Design a double gear that passes torque from one shaft of a servo to the next, with both neighbours at fixed centres. It turns freely on a steel pin of 1.975 mm. Take the face it stands on, the end of another gear on the same pin, as z 0.

On one side, 11.5 mm away, it drives a 30-tooth wheel, module 0.5, shift −0.4, z 0 to 3.1. That shaft has a collar 6.6 mm across higher up. On the other side, 9.8 mm away, a 10-tooth pinion drives it, module 0.4, shift +0.5, z 3.0 to 6.1; the ratio is 3.9. Below that pinion its gear is 8.4 mm across, up to z 3.0.

A bush in the cover limits its lift at z 5.0. Round the bush the cover's boss, 7 mm across, comes down to z 5.2. Elsewhere there is room up to z 6.4.

At stall the teeth carry 196 N below and 110 N above, and twice that in a crash. Greased; 20,000 a year.

The centres and ratios fix the teeth: a 16-tooth pinion of module 0.5 below and a 39-tooth wheel of module 0.4 above. A hob for the pinion would run into the wheel, so the gear is metal-injection moulded in one piece, in stainless 420. It is then reamed to 2.0 mm, hardened to 50 HRC and ground on the underside.

The pinion is 3.6 mm high, which lifts the wheel 0.5 clear of the 30-tooth wheel below. The wheel's face is 2.4 mm. With 110 N on it the root sees roughly 430 MPa, so its roots are drawn as full radii.

The bush comes down lower than the wheel's top, so I sink a pocket 12 mm across into the wheel, down to a 0.9 mm web. A small hub on the web, 0.3 high, ends at z 4.8 and leaves 0.2 mm of end play. The pocket also saves mass. With 16 mm over the tips, the wheel passes the neighbouring collar by 0.2.

The part in CadQuery (millimetres):

```python
"""Third gear."""

from math import acos, cos, degrees, radians, sin, tan
import cadquery as cq

INNER_R = 0.3  # inside corners of the mouldings


class Gear:
    def __init__(self, module, teeth, shift, tip_d, thinning, root_h=0.3):
        self.module = module
        self.teeth = teeth
        self.shift = shift
        self.tip_d = tip_d
        self.thinning = thinning
        self.root_h = root_h


THIRD_WHEEL = Gear(0.4, 39, -0.5, 16, 0.02, 0.6)
THIRD_PINION = Gear(0.5, 16, 0.4, 9.4, 0.015)
PRESSURE_ANGLE = 20
EDGE = 0.15  # chamfer at the pinion's foot and at both ends of the bore
STOREY_GAP = 0.5
OUTPUT_WHEEL_T = 3.1
PINION3_H = OUTPUT_WHEEL_T + STOREY_GAP
WHEEL3_T, WHEEL3_POCKET_D, WHEEL3_WEB, HUB_D, HUB_H = 2.4, 12, 0.9, 4, 0.3
MIDDLE_BORE = 2


def polar(r, angle):
    return r * cos(radians(angle)), r * sin(radians(angle))


def turned(outline):
    """The solid about Z whose half section runs through these (diameter, z)."""
    return (
        cq.Workplane("XZ")
        .polyline([(d / 2, z) for d, z in outline])
        .close()
        .revolve(360, (0, 0, 0), (0, 1, 0))
    )


def half_tooth(gear, r, thinning):
    """Half the angle that an involute tooth takes up at radius r."""
    pressure = radians(PRESSURE_ANGLE)
    roll = acos(min(1, gear.module * gear.teeth / 2 * cos(pressure) / r))
    at_pitch = (radians(90) + 2 * gear.shift * tan(pressure) - thinning / gear.module) / gear.teeth
    return degrees(at_pitch + tan(pressure) - pressure - tan(roll) + roll)


def flank_radii(r0, r1):
    return [r0 + (r1 - r0) * share for share in (0, 0.15, 0.4, 0.7, 1)]


def tooth_gaps(gear, z, height):
    """All gaps of a spur gear, with round roots, from z upward; a tooth stands on +x."""
    root = gear.module * (gear.teeth / 2 - 1.25 + gear.shift)
    half_pitch = 180 / gear.teeth
    flank = [
        polar(r, half_pitch - half_tooth(gear, r, gear.thinning))
        for r in flank_radii(root + gear.root_h * gear.module, gear.tip_d / 2 + 0.02)
    ]
    other = [(x, -y) for x, y in flank]
    gap = (
        cq.Workplane("XY", origin=(0, 0, z))
        .moveTo(*flank[0])
        .spline(flank[1:], includeCurrent=True)
        .lineTo(gear.tip_d / 2 + gear.module, 0)
        .lineTo(*other[-1])
        .spline(other[-2::-1], includeCurrent=True)
        .threePointArc((root, 0), flank[0])
        .close()
        .extrude(height)
        .val()
    )
    return (
        cq.Workplane("XY")
        .polarArray(0, half_pitch, 360, gear.teeth)
        .eachpoint(lambda loc: gap.moved(loc))
    )


web_z, wheel_top = PINION3_H + WHEEL3_WEB, PINION3_H + WHEEL3_T
top = web_z + HUB_H
tip_d = THIRD_PINION.tip_d
mouth = MIDDLE_BORE + 2 * EDGE

result = (
    turned([
        (tip_d - 2 * EDGE, 0), (tip_d, EDGE), (tip_d, PINION3_H),
        (THIRD_WHEEL.tip_d, PINION3_H), (THIRD_WHEEL.tip_d, wheel_top),
        (WHEEL3_POCKET_D, wheel_top), (WHEEL3_POCKET_D, web_z),
        (HUB_D + 2 * HUB_H, web_z), (HUB_D, top),
        (mouth, top), (MIDDLE_BORE, top - EDGE), (MIDDLE_BORE, EDGE), (mouth, 0),
    ])
    .edges("%CIRCLE")
    .filter(lambda e: abs(e.Center().z - web_z) < 0.01)
    .fillet(INNER_R)
    .cut(tooth_gaps(THIRD_PINION, 0, PINION3_H))
    .cut(tooth_gaps(THIRD_WHEEL, PINION3_H, WHEEL3_T))
)
```
